The front pivot of a mower's deck lift passes through a frame rail and joins a lever outside it to a hub inside it. Distances are from the hub's end face, positive towards the outside.

- Hub: 12.1 mm bore, from 0 to -47. It must be clamped to the pin and turn with it.
- Rail: two dry bushes of 16 mm bore, at 3 to 15 and 39 to 51.
- Lever: 6 mm plate at 54 to 60, with a reamed 16 mm hole.
- Washer outside the lever: 17 mm bore, 30 mm outside diameter, 3 mm thick.
- The lever must not be squeezed.
- Loads: 1,500 N at the lever; at the hub 1,500 N at -4 and 220 N at -40.
- It turns slowly through 59 degrees, in wet and dust.
- 600 a year, fitted from outside.

Two needs pull apart here: the hub must be tight and the lever free. A shoulder settles it. The 15.92 mm shank is 63.5 mm long, half a millimetre more than the stack from hub to washer, and its end seats on the hub. An M12 lock nut pulls the hub against that shoulder, and lever and washer keep their play.

Behind the shoulder the pin is 12 mm. Its thread starts 3 mm inside the hub, so the nut can always tighten. The bending stress is highest at the step: 1,500 × 4 + 220 × 40 = 14.8 N m, which gives 87 N/mm² on 12 mm. Free-cutting steel bears that, and no heat treatment is needed.

The pin is turned and threaded from 20 mm hexagon bar, which leaves a 7 mm head for a spanner without further work. Zinc plating protects it.

The part in CadQuery (millimetres):

```python
"""Front pivot pin. z = 0 is the underside of its head, 63.5 outside the hub's end face; z points outward."""

import math
import cadquery as cq

FLAT = 6
BOSS_X = (261, 307)
BUSH = (16, 18, 12, 24)
PLAY = 0.5
FORK_PLAY = 3
HUB_L, HUB_END = 47, [BOSS_X[0] - 1 - play for play in (FORK_PLAY, PLAY)]  # front, rear
OUTER_X = BOSS_X[1] + 1 + FORK_PLAY + FLAT / 2
LEVER_WASHER = (17, 30, 3)
PIVOT_GRIP = (OUTER_X + FLAT / 2 + LEVER_WASHER[2] + PLAY - HUB_END[0], BOSS_X[1] + 1 + PLAY - HUB_END[1])  # front, rear


def turned(*profile):
    """A piece turned about z, from the corners (diameter, z) of its half section."""
    return (
        cq.Workplane("XZ")
        .polyline([(d / 2, z) for d, z in profile])
        .close()
        .revolve(360, (0, 0, 0), (0, 1, 0))
    )


def pivot_pin_sizes(grip):
    """Flats and height of the head, the shank from its tip, and the thread (d, pitch, from, to)."""
    end = -grip - HUB_L - 19
    shank = [(10, end), (12, end + 1), (12, -grip), (BUSH[0] - 0.8, -grip), (BUSH[0] - 0.08, -grip + 0.6), (BUSH[0] - 0.08, 0)]
    return 20, 7, shank, (12, 1.75, end, end + 22)


def make_pin(flats, head, shank, thread):
    """A shouldered pin from hexagon bar; it is tightened against its shoulder, so the links stay free."""
    return (
        cq.Workplane("XY")
        .polygon(6, flats / math.cos(math.radians(30)))
        .extrude(head)
        .intersect(turned((0, 0), (1.2 * flats, 0), (1.2 * flats, head - 0.1 * flats), (flats, head), (0, head)))
        .union(turned((0, shank[0][1]), *shank, (0, 0)))
    )


result = make_pin(*pivot_pin_sizes(PIVOT_GRIP[0]))
```
